A drone stands on two skids, each a carbon tube 22 mm outside and 312 long, carried at its middle by one strut of the same diameter. The joint between them is wanted, 2,000 a year. The strut meets the skid at a right angle and ends 13 mm from the skid's axis; a notch in its end, 2.1 mm wide, 3.2 deep and a quarter turn from the skid's line, sets the skid fore and aft. The strut leans 25° from upright. In the worst landing 365 N pushes straight up on the skid, 151 mm from the strut. Wet grass, mud and frost are normal.

The off-centre landing decides this part. Along the strut, 365 x cos 25° x 0.151 bends the joint with 50 N m; across it, 365 x sin 25° x 0.151 twists it with 23 N m.

I mould it in 30% glass-filled nylon, with both tubes bonded in. The stem is 26.4 mm across over a 22.2 mm bore. Just above the strut's seat the nylon carries all the bending: 50,000 / 903 = 55 MPa, which this nylon bears even when damp. Below the seat the bore narrows and the wall is thicker. A 3 mm radius softens the crotch.

The strut is held over 23 mm of length. Against the twist its adhesive sees about 23,300 / 11 / 1,590 = 1.3 MPa, and a moulded key in the notch sets the angle while it cures. The bending asks more of it: carried in shear round the tube, 50,000 / (π x 11² x 23) = 5.7 MPa. So the adhesive must be a structural one that holds on damp nylon, and a bonded joint must bear the 50 N m, wet and cold, before the series is made. The skid's barrel is 34 mm long. Its bore is drafted from both ends, so two cores meet in the middle where the fit is closest.

The part in CadQuery (millimetres):

```python
"""T-joint. The skid's axis is y and the strut's is z, which on the drone leans 25 degrees from upright."""

import math
import cadquery as cq

DRAFT = 0.6
BOND = 0.2  # play of a bonded seat, on the diameter
KEY_D = 2
KEY_NOTCH = (2.1, 3.2)
LEG_D, LEG_BORE = 22, 20
TEE_D, TEE_HALF, TEE_STEM_D, TEE_STEM, TEE_SEAT = 27.6, 17, 26.4, 36, 13


def tan(angle):
    return math.tan(math.radians(angle))


def turned(plane, points):
    """The solid turned about the plane's y axis from a closed outline of (radius, height)."""
    return cq.Workplane(plane).polyline(points).close().revolve(360, (0, 0, 0), (0, 1, 0))


def tee_skin():
    stem = cq.Workplane("XY").circle(TEE_STEM_D / 2).extrude(TEE_STEM)
    return (
        cq.Workplane("ZX", origin=(0, -TEE_HALF, 0))
        .circle(TEE_D / 2)
        .extrude(2 * TEE_HALF)
        .union(stem)
        .edges("%BSPLINE")
        .fillet(3)
    )


def tee_cores():
    """The bores for the strut and, from both ends, for the skid."""
    wide = LEG_D + BOND
    strut = turned("XZ", [
        (0, LEG_D / 2 - 4),
        (LEG_BORE / 2 - 2, LEG_D / 2 - 4),
        (LEG_BORE / 2 - 1.9, TEE_SEAT),
        (wide / 2, TEE_SEAT),
        (wide / 2 + (TEE_STEM - TEE_SEAT) * tan(DRAFT), TEE_STEM),
        (0, TEE_STEM),
    ])
    # a key in the strut's notch sets the skid fore and aft
    key = (
        cq.Workplane("XY", origin=(wide / 2, 0, TEE_SEAT))
        .rect(4, KEY_D)
        .extrude(KEY_NOTCH[1] - 0.2)
        .edges("|Z")
        .fillet(0.5)
    )
    mouth = wide / 2 + TEE_HALF * tan(DRAFT)
    skid = turned("XY", [
        (0, -TEE_HALF),
        (mouth, -TEE_HALF),
        (wide / 2, 0),
        (mouth, TEE_HALF),
        (0, TEE_HALF),
    ])
    return strut.cut(key), skid


strut_core, skid_core = tee_cores()
result = tee_skin().cut(strut_core).cut(skid_core)
```
